The forearm rest of a therapy trainer plugs onto a hub on the arm crank and comes off at the push of a button. This part is the rest's half of that coupling; 1,200 a year.

Measured along the hub's axis from its end face, outward positive:
- Hub: 37.9 mm across, reaching back to -34, with a round groove at -11. A bolt head, 18 mm across, stands out to +7.
- Crank: face at -36; keep 10 mm clear.
- Release bolt: 8 mm, crossing square to the axis at -11, 21.3 mm off it. Along the bolt, from the point nearest the hub's axis, the underside of its 13 mm head moves from 24.5 to 15.5 mm. A 9.6 mm spring under the head needs 4 mm when pressed. On the tail, a 9.5 mm screw head stops at 13.5 mm.
- Forearm bracket: flat face at +49, held by one M8 screw on the axis.
- Load: 250 N sideways at +131.
- Must feel light and firm.

The rest moves with the patient's arm, so the sleeve is aluminium 6061-T6. It is turned in two set-ups, and the bolt's bore and slots are then milled.

The 38 mm socket covers 23 mm of the hub and stops against its end face. That leaves 13 mm to the crank. Behind it, a 20 mm recess, 8 mm deep, clears the bolt head by 1 mm all round.

The bolt must cut into the socket to lock: at 21.3 mm off the axis it reaches 1.7 mm inside the bore, into the hub's groove. The collar is 60 mm across for this, which leaves 4.7 mm of metal outside the bolt at the thickest place, abreast of the axis. Stepped slots give the head a floor at 15.5 mm and the spring one at 11.5 mm, so the spring keeps its 4 mm. On the far side a floor at 13.5 mm stops the tail screw. The round collar falls away toward these floors: outside the bolt it leaves 2.4 mm at the spring's and 1.5 mm at the tail's. A 58 mm collar would save about 12 g, but leave only 0.4 mm at the tail's. Round stepped bores would break out through the collar's side, with thin, sharp edges where hands press. So the cutter runs on outward from the bolt and makes each a slot, open at the collar's side. That leaves no outer edge sharper than a right angle, and after milling these edges are rounded to about 0.3 mm.

Beyond the collar a 36 mm shank runs out to the bracket. At its root 250 N gives 31.5 N m, or about 8 MPa, so it is strong. It is stiff too: its bending moves the loaded point by only about 0.02 mm. Its end has an M8 thread, 20 mm deep.

CAD program (OpenSCAD, mm):

```openscad
// Coupling sleeve. z runs outward along the hub's axis, and the hub's end face lies at z = 146. The release bolt lies along x, beside the socket.

$fn = 96;
eps = 0.01;

M8_DEPTH = 20;
PIN_HEAD_H = 7;
COUPLING_D = 38;
COUPLING_END = 146;
COLLAR_XS = [123, 148];
COLLAR_D = 60;
SLEEVE_D = 36;
SLEEVE_END = 195;
LATCH_X = 135;
LATCH_D = 8;
LATCH_R = 21.3;
BUTTON_D = 13;
BUTTON_SEAT = 15.5;
LATCH_TAIL = 13.5;
LATCH_TAIL_D = 11;
LATCH_SPRING_D = 9.6;
LATCH_SPRING_SEAT = 11.5;

PIN_ROOM = [20, PIN_HEAD_H + 1]; // diameter and depth of the recess for the bolt head on the hub
SLEEVE_PROFILE = [
    [COUPLING_D / 2 + 0.5, COLLAR_XS[0]],
    [COLLAR_D / 2 - 3, COLLAR_XS[0]],
    [COLLAR_D / 2, COLLAR_XS[0] + 3],
    [COLLAR_D / 2, COLLAR_XS[1] - 3],
    [COLLAR_D / 2 - 3, COLLAR_XS[1]],
    [SLEEVE_D / 2, COLLAR_XS[1] + 3],
    [SLEEVE_D / 2, SLEEVE_END - 0.5],
    [SLEEVE_D / 2 - 0.5, SLEEVE_END],
    [0, SLEEVE_END],
    [0, COUPLING_END],
    [COUPLING_D / 2, COUPLING_END],
    [COUPLING_D / 2, COLLAR_XS[0] + 0.5]
];
LATCH_SLOTS = [
    [1, BUTTON_D + 1, BUTTON_SEAT],
    [1, LATCH_SPRING_D + 0.4, LATCH_SPRING_SEAT],
    [-1, LATCH_TAIL_D, LATCH_TAIL]
]; // side, width and floor; open at the collar's side, so that no thin edge is left

module latch_slot(side, width, seat) {
    translate([side * seat, -LATCH_R, LATCH_X])
        rotate([0, side * 90, 0])
            hull()
                for (y = [0, -COLLAR_D])
                    translate([0, y, 0])
                        cylinder(d = width, h = COLLAR_D);
}

module sleeve() {
    difference() {
        rotate_extrude()
            polygon(SLEEVE_PROFILE);

        translate([0, 0, SLEEVE_END - M8_DEPTH])
            cylinder(r = 4, h = M8_DEPTH + eps);

        translate([0, 0, COUPLING_END - eps])
            cylinder(d = PIN_ROOM[0], h = PIN_ROOM[1] + eps);

        translate([0, -LATCH_R, LATCH_X])
            rotate([0, 90, 0])
                cylinder(d = LATCH_D, h = 2 * COLLAR_D, center = true);

        for (slot = LATCH_SLOTS)
            latch_slot(slot[0], slot[1], slot[2]);
    }
}

sleeve();
```
